Two supply leads have to plug into a breaker's terminal block. This part holds and insulates their contacts. Datum: the block's seating plane and its middle pocket's axis.

- Block: three pockets, 7.9 x 6.0 mm, 22.5 mm deep, at 10.5 mm pitch; a 2.8 x 0.8 mm tab on the axis of each outer one. Beyond the end pockets the first 6 mm of depth is open.
- Ledge for a catch: 2 mm thick, its inner face 2.5 mm outside the seating plane, its edge 17.5 mm from the middle axis.
- Contacts, loaded from the wire end: a channel 4.3 x 2.0 x 19.5 mm, then spring arms 4.5 mm long that need about 2.4 mm to open. A tang 1.8 mm wide springs out 0.8 mm and ends 8.3 mm from the wire end; it must lock.
- 130 V between the outer ways; V-0.
- Release with a small screwdriver; one piece; at most two mould slides.

Everything here is insulation and spring, so one moulding in V-0 polyamide covers it. The mould parts through the middle of the fingers, and a single slide from the rear forms all cavities.

Three fingers, 7.5 x 5.6 mm, reach 21.9 mm past the collar, with bevelled tips to find the pockets. Each cavity tapers from 4.9 x 2.5 mm to about 4.5 x 2.1 mm, where a step stops the contact's channel. Beyond it lie about 2.5 mm of room for the arms, which is only just enough, then a 3 x 1 mm slot for the tab. A window in each finger's back catches the tang. The middle way stays empty, which leaves 16.7 mm between the contacts.

The latch is an arm 0.9 mm thick, rooted beside the end finger and running back. Its 0.8 mm catch rides under the ledge and springs out behind it. Passing the ledge's edge bends it 0.6 mm over 6 mm and strains it about 2%, acceptable for a short push. The latch's root laps 0.9 mm over the end finger and enters the pocket with it. At the collar's 7.4 mm across it would foul the 6.0 mm pocket by 0.7 mm on each side, and the plug couldn't seat. So the whole latch with its root is only as thick as the fingers, 5.6 mm, which leaves 0.2 mm on each side. A groove 2.9 mm wide lies behind the collar, and shallow blind dimples mark the fingers.

The model, in CadQuery:

```python
"""Plug body.

x runs along the fingers from the plug's rear face; the block's seating plane is at x = 9.4, the collar's front.
y runs across the ways and z through the fingers, both from the middle pocket's axis.
"""

import math

import cadquery as cq

DRAFT = 0.6
PLAY = 0.1
SIDES = (-1, 1)
PITCH, FINGER_W, FINGER_T, PLUG_L, TIP_L = 10.5, 7.5, 5.6, 31.3, 2
BODY_L, BODY_T, NECK_T, BLOCK_W, BLOCK_L = 4.6, 7.4, 4.6, 6.2, 3
COLLAR_X0, COLLAR_X1, PLUG_HIGH, FOOT = 7.5, 9.4, 17, -18.6
DIMPLE_D, DIMPLE_X, DIMPLE_DEEP = 4.4, 24.4, 0.7  # blind, so that no contact is bared
MARK_D, MARK_DEEP = 1.6, 0.15  # ejector marks in the groove
LATCH_X0, LATCH_ROOT, LATCH_Y, LATCH_T = 3.6, 13, -16.4, 0.9
LATCH_END, LATCH_LEDGE, CATCH_X, CATCH_H = 14.5, 0.9, 7, 0.8
WAYS = (-PITCH, 0, PITCH)
CONTACT_L = 24
CONTACT_X = PLUG_L - TIP_L - 2 * PLAY - CONTACT_L
CHANNEL_L = 19.5
TANG_Y = 14.8
TANG_L = 6.5


def block(plane, x0, x1, y0, y1, z0, z1):
    """A moulded block on a plane, full size at z0 and drafted toward z1."""
    return (
        cq.Workplane(plane)
        .workplane(offset=z0)
        .center((x0 + x1) / 2, (y0 + y1) / 2)
        .rect(x1 - x0, y1 - y0)
        .extrude(z1 - z0, taper=DRAFT)
    )


def drafted(points, height):
    """A moulded outline (counterclockwise) on the parting plane z = 0, drafted up to its height."""
    inset = height * math.tan(math.radians(DRAFT))
    base = [cq.Vector(*p) for p in points]
    sides = [(b - a).normalized() for a, b in zip(base, base[1:] + base[:1])]
    normals = [cq.Vector(-s.y, s.x, 0) for s in sides]
    top = [
        p + (m + n) * (inset / (1 + m.dot(n))) + cq.Vector(0, 0, height)
        for p, m, n in zip(base, normals[-1:] + normals[:-1], normals)
    ]
    walls = [[base[i - 1], base[i], top[i], top[i - 1]] for i in range(len(base))]
    faces = [
        cq.Face.makeFromWires(cq.Wire.makePolygon(corners, close=True))
        for corners in [base, top] + walls
    ]
    return cq.Workplane(obj=cq.Solid.makeSolid(cq.Shell.makeShell(faces)))


def plug_cores():
    """The hollows that open to the plug's rear: contact cavities with their tab slots, and coring."""
    cores = []  # drawn standing on the rear face
    for y in WAYS:
        cores += [
            block("YZ", y - 2.5, y + 2.5, -2.6, 2.6, 0, 3.4),
            block("YZ", y - 2.45, y + 2.45, -1.25, 1.25, 3.4, CONTACT_X + CHANNEL_L + PLAY),  # guides and stops the contact's channel
            block("YZ", y - 1.8, y + 1.8, -1.5, 1.5, 3.4, PLUG_L - TIP_L),  # room for its arms to open
            block("YZ", y - 1.5, y + 1.5, -0.5, 0.5, PLUG_L - TIP_L, PLUG_L),
        ]
    cores += [block("YZ", y - 1.4, y + 1.4, -1.3, 1.3, BLOCK_L - 1, 8.2) for y in (-PITCH / 2, PITCH / 2)]
    cores += [block("YZ", y - 1.4, y + 1.4, -2.6, 2.6, 0, 1.9) for y in (PITCH + 3.4, FOOT + 3.2)]
    return cores


def tang_windows():
    """Each contact's tang springs into one of these, in the plug's back."""
    x = CONTACT_X + TANG_Y
    return [block("XY", x - TANG_L - 0.15, x - 1, y - 1, y + 1.5, -FINGER_T / 2, -0.6) for y in WAYS]


low, half, t = -PITCH - FINGER_W / 2, FINGER_W / 2, FINGER_T / 2
back, ledge = LATCH_Y - LATCH_T, low + LATCH_LEDGE
slot0, slot1 = BLOCK_W / 2, PITCH - BLOCK_W / 2  # the gaps between the wire entries

# the wire entries with the foot, and the collar, joined by a ledge across the groove
rear = [
    (0, low), (0.8, FOOT), (2.8, FOOT), (2.8, low - 1), (BODY_L, low),
    (COLLAR_X1, low), (COLLAR_X1, PLUG_HIGH), (COLLAR_X0, PLUG_HIGH), (COLLAR_X0, ledge),
    (BODY_L, ledge), (BODY_L, -low), (0, -low),
    (0, slot1), (BLOCK_L, slot1), (BLOCK_L, slot0), (0, slot0),
    (0, -slot0), (BLOCK_L, -slot0), (BLOCK_L, -slot1), (0, -slot1),
]
plug = drafted(rear, BODY_T / 2)

# the latch, as thick as the fingers, because its root enters the end pocket
latch = [
    (LATCH_X0, LATCH_Y), (LATCH_X0, back),
    (CATCH_X, back), (CATCH_X, back - CATCH_H), (CATCH_X + 1, back - CATCH_H), (11.2, back),
    (LATCH_END, low - 1), (LATCH_END, ledge), (COLLAR_X1 - 1, ledge), (COLLAR_X1 - 1, low),
    (LATCH_ROOT, low), (LATCH_ROOT, low - 0.8), (10.8, LATCH_Y),
]
plug = plug.union(drafted(latch, FINGER_T / 2))

# the rounded top of the rear wall
plug = plug.union(
    cq.Workplane("XY")
    .moveTo(0, PITCH)
    .lineTo(3.4, PITCH)
    .lineTo(3.4, PLUG_HIGH)
    .lineTo(1.2, PLUG_HIGH)
    .tangentArcPoint((-1.2, -1.2))
    .close()
    .extrude(BODY_T / 2, taper=DRAFT)
)

# the groove behind the collar
neck = [(BODY_L - 0.5, low), (COLLAR_X0 + 0.5, low), (COLLAR_X0 + 0.5, -low), (BODY_L - 0.5, -low)]
plug = plug.union(drafted(neck, NECK_T / 2))

# the fingers
for y in WAYS:
    ease = 0.8 if y < 0 else 0  # the lowest finger tapers toward its tip
    gusset = [(COLLAR_X1 + 1.5, -low), (COLLAR_X1 - 0.3, PLUG_HIGH - 0.3)] if y > 0 else []
    finger = [
        (COLLAR_X1 - 1, y - half), (24, y - half), (PLUG_L - TIP_L, y - half + ease), (PLUG_L, y - 2.2),
        (PLUG_L, y + 2.2), (PLUG_L - TIP_L, y + half), *gusset, (COLLAR_X1 - 1, y + half),
    ]
    plug = plug.union(drafted(finger, FINGER_T / 2))

plug = plug.union(plug.mirror("XY"))

for s in SIDES:
    bevel = [(PLUG_L - TIP_L, s * t), (PLUG_L, s * t), (PLUG_L, s * (t - 1))]
    plug = plug.cut(cq.Workplane("XZ").polyline(bevel).close().extrude(-low, both=True))

plug = (
    plug.copyWorkplane(cq.Workplane("XY", origin=(0, 0, t)))
    .pushPoints([(DIMPLE_X, y) for y in WAYS])
    .hole(DIMPLE_D, DIMPLE_DEEP)
)
plug = (
    plug.copyWorkplane(cq.Workplane("XY", origin=(0, 0, t)))
    .pushPoints([(12, -PITCH)])
    .hole(3, 0.4)
)
plug = (
    plug.copyWorkplane(cq.Workplane("XY", origin=(0, 0, NECK_T / 2)))
    .pushPoints([((BODY_L + COLLAR_X0) / 2, y) for y in WAYS])
    .hole(MARK_D, MARK_DEEP)
)

for hollow in plug_cores() + tang_windows():
    plug = plug.cut(hollow)

result = plug
```
